An elastic film has to be joined to the flat top of a ring, evenly all round, and this part makes that joint; 20 a year are wanted. Measured from the axis, the ring's land runs from 8.1 to 10 mm radius. At 0° a conducting strip, 0.8 mm wide, climbs past the joint with its inner face at 9.5 mm. At 180° a second strip of the same width and 0.05 mm thick lies on the land from 8.7 mm outward, and must touch the film's underside. Both strips are laid by hand, to within 0.3 mm sideways. The film pulls inward and upward with about 170 mN in total, and that pull must not peel it off the second strip.

The joint must hold the film without lifting it off the conductor at 180°. Double-sided PET tape, 0.05 mm thick, is as thick as that strip, so film, tape and strip meet in one plane.

The outline is a closed ring of 20 mm outside and 16.2 mm inside, which covers the whole land. Round the inner edge the pull is 170 mN over 51 mm, or about 0.003 N/mm, which is little for such tape.

Both notches are 1.4 mm wide, to give 0.3 mm each side of a strip, and their corners are rounded by 0.2 mm. The one at 0° starts at 9.4 mm. The one at 180° starts at 8.6 mm and leaves an unbroken band 0.5 mm wide inside it, which takes the film's pull before it reaches the strip.

So thin a ring would curl and stretch in the fingers. It is laser kiss cut on a carrier and stays there until it is pressed down.

The model, in build123d:

```python
"""Rim tape. A closed ring of double-sided tape for the land, notched on +X for the live contact and on -X for the return contact."""

from build123d import *

FILM_D = 20
CORNER_R = 0.2  # corners of the notches
RING_BORE = 16
BORE_EDGE = 0.1  # rounding of the ring's inner edge; the land starts outside it
SEAT_AT = 9.5  # inner face of the strip at 0°, from the axis
CONTACT_T = 0.05
CONTACT_BEND = 0.1
RISER_W = 0.8
PLAY = 0.3  # each side of a riser, for cutting and laying
TAPE_T = CONTACT_T  # the return contact lies flush in a notch of the rim tape
TAPE_BAND = 0.5  # unbroken tape inside that notch, which takes the film's pull off the contact
SEAT_W = RISER_W + 2 * PLAY
NOTCH_AT = SEAT_AT - CONTACT_BEND
LAND_AT = RING_BORE / 2 + BORE_EDGE

with BuildPart() as tape:
    with BuildSketch():
        Circle(FILM_D / 2)
        Circle(LAND_AT, mode=Mode.SUBTRACT)
        with Locations(Pos(NOTCH_AT, 0), Rot(0, 0, 180) * Pos(LAND_AT + TAPE_BAND, 0)):
            RectangleRounded(FILM_D / 2, SEAT_W, CORNER_R, align=(Align.MIN, Align.CENTER), mode=Mode.SUBTRACT)
    extrude(amount=TAPE_T)

result = tape.part
```
